The knuckle joins a spraying drone's arm tube to its fold hinge. Positions are from the hinge axis, with the arm spread.

- Hinge pin 3.96 mm, across a bracket jaw 24 mm wide.
- Arm tube 20 mm outside, axis 9.5 up, starting 5 outboard. It has a 3.1 mm hole underneath, 4.5 from its end, to key it against twist.
- Stop face 16 inboard, up to 15.5 high. It takes the moment of 44 N rotor lift, 361 outboard.
- A sprung 3.96 mm latch pin lies across, 18 up. It holds the idle arm at 13 inboard and frees it at 19.
- The arm folds at most 90° down, where a lip 4 inboard and 14 to 16 below stops it. On four arms in six a rubber buffer 22 mm wide, 2.5 inboard and 8 to 14 below, meets the underside first.
- A 12.5 mm cable bush leads into the tube. Three wires come from a bracket hole 8 up and must survive folding.
- The tube must be replaceable. Wet; 1,200 a year.

Lift should go straight into the stop face and leave the latch alone. So the back is a flat face 16 mm behind the pin, and its tail is 16 mm high, just under the latch pin. The released latch clears the tail by 1 mm. At 23.8 mm wide the body fills the jaw, so the latch pin rests on it nearly from cheek to cheek and hardly bends.

I mill it from 6061: the faces and bores must agree closely, and the shape is solid where it bears.

The tube sits 23 mm deep in a 20.1 mm bore. A 2 mm slit and an M3 pinch screw in a lug below clamp it, and a set screw enters its hole. Both undo for a new tube.

A 12.5 mm bore takes the bush. Below it an open notch of the same width lets the wires swing down as the arm folds. The underside is flat, 4 mm below the pin, and meets the lip at 90°.

The part in FreeCAD (millimetres):

```python
"""Knuckle. Clamps the arm tube. The latch pin lies on its tail, which fills the bracket's jaw so that the pin isn't bent; the notch below lets the wires bend at three diameters when it is folded."""

import math
import FreeCAD as App
import Part
from FreeCAD import Vector

ARM_Z = 414
M3 = 3
M3_CLEAR = 3.4
SPOT_FACE = 6
LEAD_IN = 0.5
PIN_LEAD_IN = 0.3
MILL_R = 3.2
TUBE_PLAY = 0.1  # drawn tube can't be turned down, so its sockets are wider
FORK_H = 27
FOLD_Z = 404.5
PIN_D = 4
AXIS_UP = ARM_Z - FOLD_Z
STOP_X = 16
LATCH_UP = 18
CABLE_BORE = 12.5
KNUCKLE_W, KNUCKLE_UNDER, KNUCKLE_SQUARE, KNUCKLE_END, TAIL_X, TAIL_SQUARE = 23.8, 4, 14, 28, 9, 5
TAIL_STEP, NOTCH_UP, BORE_END = 6, 13.5, 8
SLEEVE_R = KNUCKLE_W / 2
LUG_W, LUG_DOWN, SLIT_W, PINCH_DOWN = 12, 17, 2, 13.5
KNUCKLE_SLIT_X, KNUCKLE_PINCH_X, LUG_TOE = 14, 22.5, 16.5
ARM_D = 20
TUBE_START = 5
KEY_IN = 4.5
ARM_BORE = ARM_D + TUBE_PLAY


def rod(d, start, way, length):
    """A round boss or bore from a point."""
    return Part.makeCylinder(d / 2, length, Vector(*start), Vector(*way))


def lead_in(d, start, way, size=LEAD_IN):
    """Chamfers the mouth of a bore."""
    return Part.makeCone(d / 2 + size, d / 2 - size, 2 * size, Vector(*start), Vector(*way))


def line(a, b):
    return Part.LineSegment(a, b).toShape()


def arc(a, b, c):
    return Part.Arc(a, b, c).toShape()


def collar_section(x):
    """The knuckle's sleeve, with the lug of its pinch screw."""
    def at(y, z):
        return Vector(x, y, AXIS_UP + z)

    # fillets between the sleeve and the lug
    half = LUG_W / 2
    cy = half + MILL_R
    cz = -math.sqrt((SLEEVE_R + MILL_R) ** 2 - cy ** 2)
    ty, tz = (c * SLEEVE_R / (SLEEVE_R + MILL_R) for c in (cy, cz))
    middle = (math.atan2(-cz, -cy) + math.pi) / 2
    my, mz = cy + MILL_R * math.cos(middle), cz + MILL_R * math.sin(middle)
    return Part.Face(Part.Wire([
        line(at(-half, -LUG_DOWN), at(half, -LUG_DOWN)),
        line(at(half, -LUG_DOWN), at(half, cz)),
        arc(at(half, cz), at(my, mz), at(ty, tz)),
        arc(at(ty, tz), at(0, SLEEVE_R), at(-ty, tz)),
        arc(at(-ty, tz), at(-my, mz), at(-half, cz)),
        line(at(-half, cz), at(-half, -LUG_DOWN)),
    ]))


def square_section(x):
    """The sleeve with its lower half squared to full width."""
    def at(y, z):
        return Vector(x, y, AXIS_UP + z)

    r, s = SLEEVE_R, SLEEVE_R * math.sqrt(0.5)
    return Part.Face(Part.Wire([
        line(at(-r, -LUG_DOWN), at(r, -LUG_DOWN)),
        line(at(r, -LUG_DOWN), at(r, 0)),
        arc(at(r, 0), at(s, s), at(0, r)),
        arc(at(0, r), at(-s, s), at(-r, 0)),
        line(at(-r, 0), at(-r, -LUG_DOWN)),
    ]))


def pinch_holes(x, z):
    return [
        rod(SPOT_FACE, (x, -LUG_W / 2, z), (0, -1, 0), SLEEVE_R),
        rod(M3_CLEAR, (x, 0, z), (0, -1, 0), LUG_W / 2),
        rod(M3, (x, 0, z), (0, 1, 0), SLEEVE_R),
    ]


tail, lug = LATCH_UP - PIN_D / 2, AXIS_UP - LUG_DOWN
top = AXIS_UP + SLEEVE_R + 1

collar = collar_section(KNUCKLE_SQUARE).extrude(Vector(KNUCKLE_END - KNUCKLE_SQUARE, 0, 0))
body = square_section(-TAIL_SQUARE).extrude(Vector(TAIL_SQUARE + KNUCKLE_SQUARE, 0, 0))
tail_block = Part.makeBox(STOP_X - TAIL_SQUARE, KNUCKLE_W, LUG_DOWN + SLEEVE_R,
                          Vector(-STOP_X, -KNUCKLE_W / 2, lug))
knuckle = body.multiFuse([collar, tail_block]).removeSplitter()

# side outline
outline = [(-STOP_X, 0), (-TAIL_STEP, 0), (-TAIL_STEP, -KNUCKLE_UNDER), (LUG_TOE, -KNUCKLE_UNDER),
           (LUG_TOE - KNUCKLE_UNDER - lug, lug), (KNUCKLE_END, lug),
           (KNUCKLE_END, top), (-TAIL_X, top), (-TAIL_X, tail), (-STOP_X, tail)]
points = [Vector(x, -KNUCKLE_W, z) for x, z in outline]
side = Part.Face(Part.makePolygon(points + points[:1]))
knuckle = knuckle.common(side.extrude(Vector(0, 2 * KNUCKLE_W, 0))).removeSplitter()

# notch for the wires
notch = Part.makeBox(2 * (STOP_X - KNUCKLE_UNDER), CABLE_BORE, FORK_H,
                     Vector(-2 * STOP_X + KNUCKLE_UNDER, -CABLE_BORE / 2, NOTCH_UP - FORK_H))
notch = notch.makeFillet(MILL_R, [e for e in notch.Edges if abs(e.Length - FORK_H) < 0.001])

# slit of the clamp, with a round end
slit_r = SLIT_W / 2
slit_x, slit_end = KNUCKLE_SLIT_X + slit_r, KNUCKLE_END + SLIT_W
a, b = Vector(slit_end, -slit_r, AXIS_UP), Vector(slit_x, -slit_r, AXIS_UP)
c, d = Vector(slit_x, slit_r, AXIS_UP), Vector(slit_end, slit_r, AXIS_UP)
slit = Part.Face(Part.Wire([
    line(a, b),
    arc(b, Vector(KNUCKLE_SLIT_X, 0, AXIS_UP), c),
    line(c, d),
    line(d, a),
])).extrude(Vector(0, 0, -LUG_DOWN))

cuts = [
    rod(PIN_D, (0, -KNUCKLE_W, 0), (0, 1, 0), 2 * KNUCKLE_W),
    rod(ARM_BORE, (TUBE_START, 0, AXIS_UP), (1, 0, 0), KNUCKLE_END),
    lead_in(ARM_BORE, (KNUCKLE_END, 0, AXIS_UP), (-1, 0, 0)),
    lead_in(PIN_D, (0, KNUCKLE_W / 2, 0), (0, -1, 0), PIN_LEAD_IN),
    rod(CABLE_BORE, (-BORE_END, 0, AXIS_UP), (1, 0, 0), BORE_END + TUBE_START),
    notch,
    slit,
    rod(M3, (TUBE_START + KEY_IN, 0, AXIS_UP), (0, 0, -1), LUG_DOWN),
] + pinch_holes(KNUCKLE_PINCH_X, AXIS_UP - PINCH_DOWN)
for tool in cuts:
    knuckle = knuckle.cut(tool)

result = knuckle.removeSplitter()
Part.show(result)
```
